A toy car's rigid axle is held fore and aft by links under the tray, and this is one of them. At the axle it turns on a 2.0 mm steel pin, in a slot 3.6 mm wide whose closed end lies 2.7 mm from the pin's centre. At the tray it sits in a spherical socket of 4.2 mm, with a slot 2.7 mm wide at the socket for it to leave through. The centres are 43.5 mm apart, and the link stands 16° off square to the pin.

The axle also rolls, so the link has to tilt a few degrees on its pin to either side. It carries about 3 N of push or pull, and stones will hit it. The same part must fit left and right, at both ends of the car. At 100,000 cars a year, that makes 400,000 links.

Stones will hit this link, so it is moulded in PA6, which bends before it breaks.

At the tray it ends in a 4.0 mm ball on a 2.2 mm neck, which passes the socket's slot. At 3 N the neck sees less than 1 MPa. At the axle it has an eye, 5.0 mm across and 2.8 mm wide, so it can tilt in the 3.6 mm slot. The eye touches the pin only on a land 0.9 mm wide, with a bore of 2.2 mm. On both sides the bore flares by 11°, which lets the link follow the axle's roll without bending the pin.

The eye stays square to the pin while the bar leaves it at 16°. The part is symmetrical about the plane through pin and slant, so turning it over makes the opposite hand.

The bar is 4.4 × 3.0 mm with slightly sunk sides. Six 2.2 mm holes lighten it where strength is spare. The mould parts along the link's middle.

The model, in build123d:

```python
"""Lower link."""

import math
from build123d import *

DRAFT = 1.0
PLAY = 0.2  # running fits, on the diameter
PIN_D = 2.0
BALL_D = 4.0
NECK_D = 2.2
LINK_EYE_D = 5.0
LINK_EYE_W = 2.8
EYE_ROCK = 11
EYE_NECK_H = 2.8  # where the bar runs into the eye
EYE_LAND = 0.9
LOWER_LINK = 43.5
UPPER_LINK = 32.0
LINK_H, LINK_W, LINK_HOLE_D, LINK_RING_D, LINK_HOLE_PITCH = 4.4, 3.0, 2.2, 3.3, 4.6
LINK_TAPER = (4.4, 7.5)
LOWER_HOLES = 6
LOWER_ON_TRAY = (11.0, 31.5, 0.5)
UPPER_ON_TRAY = (15.6, 39.4, 9.2)
LOWER_ON_AXLE = (23.0, -7.6)  # x, z
UPPER_ON_AXLE = (3.0, 11.3)  # x, z
SIDES = (1, -1)


def placed(location, *point):
    return (location * Pos(*point)).position


def outline(points):
    """A sketch through its corners; a third number rounds that corner."""
    with BuildSketch() as sketch:
        Polygon(*[p[:2] for p in points], align=None)
        for p in points:
            if len(p) > 2:
                fillet(sketch.vertices().sort_by_distance((p[0], p[1], 0))[0], p[2])
    return sketch.sketch


def both(points):
    """Half an outline, closed by its mirror image."""
    return [*points, *[(-p[0], *p[1:]) for p in reversed(points) if p[0]]]


def disc(d, u=0, v=0):
    with BuildSketch() as sketch:
        with Locations((u, v)):
            Circle(d / 2)
    return sketch.sketch


def stadium(d, u0, v0, u1, v1):
    with BuildSketch() as sketch:
        SlotCenterPoint(((u0 + u1) / 2, (v0 + v1) / 2), (u1, v1), d)
    return sketch.sketch


def pad(shape, start, stop, axis="z", lean=DRAFT, bevel=0):
    """A sketch or outline extruded along an axis; its draft narrows it on the way, and bevel breaks the far edge."""
    plane = {"x": Plane.YZ.offset(start), "y": Plane.XZ.offset(-start), "z": Plane.XY.offset(start)}[axis]
    way = Vector(*[math.copysign(axis == a, stop - start) for a in "xyz"])
    with BuildPart() as feature:
        extrude(plane * (outline(shape) if isinstance(shape, list) else shape), abs(stop - start), dir=way)
        if lean:
            draft(feature.faces().sort_by(Axis((0, 0, 0), way))[1:-1], Plane(plane.origin, z_dir=way), lean)
        if bevel:
            chamfer(feature.faces().sort_by(Axis((0, 0, 0), way))[-1].edges(), bevel)
    return feature.part


def prism(shape, start, stop, axis="z"):
    return pad(shape, start, stop, axis, lean=0)


def turned(points, axis=Axis.Z):
    """A section revolved: (r, z) about z, or (x, r) about x."""
    with BuildPart() as feature:
        revolve((Plane.XZ if axis == Axis.Z else Plane.XY) * outline(points), axis)
    return feature.part


def slant(kind):
    """How far a link stands off square to its pin, in degrees."""
    length, tray, axle = {"lower": (LOWER_LINK, LOWER_ON_TRAY, LOWER_ON_AXLE), "upper": (UPPER_LINK, UPPER_ON_TRAY, UPPER_ON_AXLE)}[kind]
    return math.degrees(math.asin(abs(tray[0] - axle[0]) / length))


def eye_bore(pin_d, wide):
    """A land, and a flare on each side of it, so that the eye can rock."""
    land, flare = (pin_d + PLAY) / 2, (wide - EYE_LAND / 2) * math.tan(math.radians(EYE_ROCK))
    return turned(both([(wide, 0), (wide, land + flare), (EYE_LAND / 2, land)]), Axis.X)


length = LOWER_LINK
holes = LOWER_HOLES
angle = slant("lower")

(root, shoulder), turn = LINK_TAPER, Rot(0, angle, 0)
with BuildPart() as bar:
    add(prism(both([(EYE_NECK_H / 2, PIN_D / 2), (EYE_NECK_H / 2, root), (LINK_H / 2, shoulder), (LINK_H / 2, length - shoulder), (NECK_D / 2 + 0.1, length - root)]), -LINK_W / 2, LINK_W / 2, "x"))
    add(prism(both([(NECK_D / 2 - 0.3, PIN_D / 2), (NECK_D / 2, root), (LINK_W / 2, shoulder - 1), (LINK_W / 2, length - shoulder + 1), (NECK_D / 2 + 0.1, length - root)]), -LINK_H, LINK_H, "y"), mode=Mode.INTERSECT)
    add(prism(disc(NECK_D), length - shoulder, length))
    with Locations((0, 0, length)):
        Sphere(BALL_D / 2)
middle, pitch = placed(turn, 0, 0, length / 2).Z, placed(turn, 0, 0, LINK_HOLE_PITCH).Z
row = lambda d: [prism(disc(d, 0, middle + (k - (holes - 1) / 2) * pitch), -length, length, "x") for k in range(holes)]
with BuildPart() as part:
    add(turn * bar.part)
    for s in SIDES:  # sunk flanks, with a ring left round each hole
        add(turn * prism(stadium(LINK_H - 1.4, 0, shoulder + 1.2, 0, length - shoulder - 1.2), s * (LINK_W / 2 - 0.3), s * LINK_W, "x") - row(LINK_RING_D), mode=Mode.SUBTRACT)
    add([pad(disc(LINK_EYE_D), 0, s * LINK_EYE_W / 2, "x", lean=0, bevel=0.2) for s in SIDES])
    add([eye_bore(PIN_D, LINK_EYE_W), *row(LINK_HOLE_D)], mode=Mode.SUBTRACT)

result = part.part
```
